Inside a closed optical module, heat has to cross small gaps between hot parts and the metal shell. One pattern should serve all four places, so 200,000 a year are needed.

- Chip: 5 × 5 mm, 1.1 W; gap 0.75 mm to a shell face 5.8 mm square.
- Laser package: 1.6 W, faces 8 × 5.6 mm, one gap of 0.8 mm above and one below.
- Driver area of a circuit board: gap 0.8 mm to a face 6.0 mm square.
- The gaps vary with casting and solder heights.
- Circuit ground must stay insulated from the shell.
- It must stay in place while the shell is being closed, and must not push hard on the board.
- Shell temperature up to 70 °C.

Grease would not bridge a gap that varies, and a metal shim would short the circuit to the shell. A soft, ceramic-filled silicone sheet does neither. It is die-cut, with one tacky face to hold it during assembly.

A thickness of 1 mm is squeezed by 20% in the 0.8 mm gaps and by 25% at the chip. That keeps contact when a gap comes out a little large, without a heavy load on the board.

The outline is 5 × 5 mm, the size of the chip. Squeezed to 0.75 mm it spreads to about 5.8 mm square, which the shell face still covers. The corners are rounded by 0.5 mm.

If the sheet conducts 3 W/m·K, the chip's 1.1 W costs 1.1 × 0.75 / (0.003 × 25) = 11 K.

The model, in FreeCAD:

```python
"""Thermal pad."""

import FreeCAD as App
import Part
from FreeCAD import Vector

PAD_W = 5
PAD_T = 1
PAD_R = 0.5

pad = Part.makeBox(PAD_W, PAD_W, PAD_T, Vector(-PAD_W / 2, -PAD_W / 2, 0))
vertical_edges = [e for e in pad.Edges if e.BoundBox.ZLength > PAD_T / 2]
result = pad.makeFillet(PAD_R, vertical_edges)

Part.show(result)
```
